On the back of a prosthetic hand the wearer presses one key to change the grip program. We need 500 keys a year.

The key sits in an oval opening of the white back cover. Heights are from the inner face of the opening's collar, outward positive, in mm:
- the opening is 16.3 × 9.9 at height 0, long axis along the hand, and widens outward; a raised ring surrounds it outside;
- the key's face should lie at 2.5;
- a foam pad over the switch has its top at −0.9, 1 from the opening's centre toward the wrist.

The switch clicks at 4 N after 0.25 of travel. The key goes in from behind and must not fall out. A ribbed press-in light pipe, 3.5 across its ribs and 3.5 long, belongs 5.3 from the centre toward the fingers and must show the lamp below. Fingers and sleeves rub over it.

A visible part that fingers touch all day needs a clean surface and the same plastic feel as the cover, so it is moulded in PC-ABS. The form has no undercut, so a simple two-part tool will do. Straight sides would drag along it and be scuffed, so they have 1° of draft, which takes 0.04 mm off each side at the face; the flange's low edge and the light pipe's short hole stay straight. A solid body would be 3.4 mm thick beside a 0.9 mm flange, and its face would sink. So it is hollowed from below by 1.9 mm, with the same draft, which leaves about 1.5 mm of face and sides, 1 mm round the light pipe, and a cross of 0.9 mm ribs, flush with the underside, for the foam pad. Beside the light pipe, where its wall runs into the sides, the plastic is still 1.9 mm thick: look there first for sink on the trial mouldings.

The oval is 16 × 9.6 mm, which leaves 0.15 mm all round at the collar: free to move, but with little wobble. It is 3.4 mm high, from the foam pad to the face.

A flange 0.9 mm thick fills the space between pad and collar and stands out 1.1 mm all round. It keeps the key from falling out, and the foam holds it up without rattle. The switch sits 1 mm off centre, so the ribs cross over the switch, not at the key's centre.

The light pipe's hole is 3.42 mm across, a press fit for 3.5 mm, and goes right through to the lamp. The pipe's ribs give way; a plain pipe would stretch the plastic by up to 2.3%, more than it bears for long. The face's edge is rounded by 0.7 mm for the fingertip. About 1 mm of wall remains at the oval's end below the rounding, but only 0.3 mm at the face itself; 0.2 mm deeper it is already 0.7 mm.

CAD program (CadQuery, mm):

```python
"""Program key. z points out of the back of the hand, y toward the fingers.
z = 0 is the key's underside, 0.9 below the inner face of the opening's collar.
KEY_Z, KEY_SWITCH_Z, LAMP_Z, KEY_TOP and KEY_FLANGE_X are places in the hand; only their differences count here."""

import cadquery as cq

KEY_Z = 57
KEY_L = 16
KEY_W = 9.6
KEY_TOP = 18.2
KEY_FLANGE_X = 14.8
KEY_FLANGE_T = 0.9
LAMP_Z, LAMP_D = 62.3, 3.5
KEY_SWITCH_Z = KEY_Z - 1
KEY_DRAFT = 0.0175  # 1 degree: so much a side for each mm of height
KEY_HOLLOW, KEY_WALL, KEY_RIB, LAMP_WALL = 1.9, 1.5, 0.9, 1


def key_oval(grow):
    return KEY_W / 2 + grow, KEY_L / 2 + grow


high = KEY_TOP - KEY_FLANGE_X
lamp_wall_r = LAMP_D / 2 - 0.04 + LAMP_WALL
hollow = (  # open below, less the wall round the light pipe and the ribs
    cq.Workplane("XY")
    .ellipse(*key_oval(-KEY_WALL))
    .workplane(offset=KEY_HOLLOW)
    .ellipse(*key_oval(-KEY_WALL - KEY_DRAFT * KEY_HOLLOW))
    .loft()
)
lamp_wall = cq.Solid.makeCone(
    lamp_wall_r,
    lamp_wall_r + KEY_DRAFT * KEY_HOLLOW,
    KEY_HOLLOW,
    pnt=cq.Vector(0, LAMP_Z - KEY_Z, 0),
)
hollow = hollow.cut(cq.Workplane(obj=lamp_wall))
rib = KEY_RIB - 2 * KEY_DRAFT * KEY_HOLLOW
for wide, long in ((0, KEY_L), (KEY_L, 0)):  # the ribs cross over the switch
    hollow = hollow.cut(
        cq.Workplane("XY", origin=(0, KEY_SWITCH_Z - KEY_Z, 0))
        .rect(wide + rib, long + rib)
        .workplane(offset=KEY_HOLLOW)
        .rect(wide + KEY_RIB, long + KEY_RIB)
        .loft()
    )

key = (  # full size at the top of the flange
    cq.Workplane("XY")
    .ellipse(*key_oval(KEY_DRAFT * KEY_FLANGE_T))
    .workplane(offset=high)
    .ellipse(*key_oval(KEY_DRAFT * (KEY_FLANGE_T - high)))
    .loft()
    .edges(">Z")
    .fillet(0.7)
)
flange = cq.Workplane("XY").ellipse(*key_oval(1.1)).extrude(KEY_FLANGE_T)
light_pipe = (
    cq.Workplane("XY", origin=(0, LAMP_Z - KEY_Z, 0))
    .circle(LAMP_D / 2 - 0.04)
    .extrude(high)
)

result = key.union(flange).cut(hollow).cut(light_pipe)
```
